Inside a drone's battery, four 21700 cells (21.2 mm across) stand in a square at 21.6 mm pitch, and this piece holds their front ends apart. Zero is at the cells' ends, on the pack's axis. Welding strips 0.4 mm thick lie in front, with 8 mm dimples that must reach the poles without touching the cans' rims. Two of the cells have their positive ends here, each an 11 mm cap with a fish-paper ring round it, 20 x 11.5 x 0.3 mm. A protection board, its rear face 3.2 mm ahead of zero, is fixed by 2.2 mm tapping screws at x ±19, and the user's push on the battery plug lands on its middle. The case is 44 mm square inside with 9 mm corners. Ribs in it stop the piece at x ±10.8, from 17 mm above and below the axis outward, and two bosses 5.4 mm wide at x 0, 19.4 above and below, must pass on the way in; a 0.9 mm sensing lead runs just inside each, and beside one of them a thermistor's lead, as thick. Cells may reach 65 °C. 100 a year.

A cell's can is live right up to the rim round its positive cap, so the strips need an insulating floor. It is 0.8 mm thick, with a 12.5 mm window over each pole: wide enough for the dimple, and narrow enough to cover the rim to within 0.75 mm of the positive cap. The paper ring covers all but 0.25 mm of that.

Behind the floor, short walls 4 mm deep fill the spaces between the cells and leave 21.5 mm seats, in which the cells are bonded. Powder printing holds a seat to about 0.2 mm: one of 21.3 mm could come out at 21.1 mm, 0.1 mm too tight for its cell, but these come out at 21.3 mm or more. In the loosest, at 21.7 mm, a cell has 0.25 mm a side, and two neighbours could close the 0.4 mm between them, so 0.3 mm plastic shims stand between the cells until the bond has set. I ask the rear holder's designer for the same 21.5 mm seats. The outline is 43.7 mm square, for 0.15 mm play a side in the case. Notches at top and bottom pass the bosses, and small ones beside them let thin sensing leads through.

Ahead of the floor stand two 4.8 mm posts for the board's screws. Between them a rib, 3 x 24 mm, backs the board's middle, so that the push on the plug goes into the holder and doesn't bend the board.

PA12 insulates, stands the warmth and takes tapping screws. With features on both faces and 100 a year, I print it from powder.

The part in build123d (millimetres):

```python
"""Front holder: the same cradle as at the cells' rear ends, with two posts for the protection board, and a rib that takes the plug's push."""

import functools
import math
from build123d import *

UP = (Align.CENTER, Align.CENTER, Align.MIN)
CUT = Mode.SUBTRACT


def both_sides(*spots):
    return [(side * x, *rest) for x, *rest in spots for side in (1, -1)]


def square(pitch, y=0):
    return both_sides((pitch / 2, y - pitch / 2), (pitch / 2, y + pitch / 2))


BOARD_T = 1.6
PACK_Y = -8.4
PACK_SIDE = 46
PACK_CORNER = 10
PACK_WALL = 1
PACK_SLACK = 1
PACK_GUIDE = 0.15
LID_SCREWS = [(0, 19.4), (0, -19.4)]
CELL_D = 21.2
CELL_PITCH = 21.6
STRIP_T = 0.4
HOLDER_T, HOLDER_DEPTH, HOLDER_WINDOW, BALANCE_Y = 0.8, 4, 12.5, 15.3
POWER_Y = -22
XT90 = (21, 10, 20)
XT90_BACK = 10
PROTECTION_Z, SPACER_T = POWER_Y - PACK_Y + XT90[2] + XT90_BACK + PACK_SLACK, 2
PROTECTION_SCREWS = both_sides((19, 0))
CELL_Z = PROTECTION_Z + BOARD_T + SPACER_T + STRIP_T + HOLDER_T


def pillars(spots, d, z0, z1, mode=Mode.ADD):
    """Round bosses or holes along z, in the piece that is being built."""
    with Locations(*[(x, y, z0) for x, y in spots]):
        Cylinder(d / 2, z1 - z0, align=UP, mode=mode)


def block(x0, x1, y0, y1, z0, z1, mode=Mode.ADD):
    with Locations(((x0 + x1) / 2, (y0 + y1) / 2, (z0 + z1) / 2)):
        Box(abs(x1 - x0), abs(y1 - y0), abs(z1 - z0), mode=mode)


@functools.cache
def rounded(width, height, radius, x=0, y=0):
    with BuildSketch() as sketch:
        with Locations((x, y)):
            RectangleRounded(width, height, radius) if radius else Rectangle(width, height)
    return sketch.sketch


def pack_section(inset=0):
    return rounded(PACK_SIDE - 2 * inset, PACK_SIDE - 2 * inset, PACK_CORNER - inset)


def make_rear_holder():
    """Cradles the four cells apart, and its floor keeps the strips off their rims. The cells stand on z = 0."""
    half = PACK_SIDE / 2
    with BuildPart() as holder:
        pillars([(0, 0)], 16, 0, HOLDER_DEPTH)
        for x, y in square(2 * half):
            block(math.copysign(15.5, x), x, math.copysign(15.5, y), y, 0, HOLDER_DEPTH)
        for side in (1, -1):
            block(side * 13.6, side * half, -5, 5, 0, HOLDER_DEPTH)
        pillars(square(CELL_PITCH), CELL_D + 0.3, 0, HOLDER_DEPTH, CUT)  # a seat printed 0.2 too small still takes its cell
        extrude(pack_section(), -HOLDER_T)
        extrude(pack_section(PACK_WALL + PACK_GUIDE), HOLDER_DEPTH, both=True, mode=Mode.INTERSECT)
        pillars(square(CELL_PITCH), HOLDER_WINDOW, -HOLDER_T, 0, CUT)
        for x, y in LID_SCREWS:  # room for the case's two bosses, and for the sensing leads beside them
            extrude(rounded(6, 12, 2.9, x, y + math.copysign(3, y)), -HOLDER_T, mode=CUT)
            extrude(rounded(2, 4, 0.9, x, math.copysign(BALANCE_Y + 1, y)), -HOLDER_T, mode=CUT)
    return holder.part


seat = PROTECTION_Z + BOARD_T - CELL_Z
with BuildPart() as holder:
    add(make_rear_holder())
    pillars(PROTECTION_SCREWS, 4.8, seat, -HOLDER_T)
    block(-1.5, 1.5, -12, 12, seat, -HOLDER_T)
    pillars(PROTECTION_SCREWS, 1.8, seat, seat + 6, CUT)

result = holder.part
```
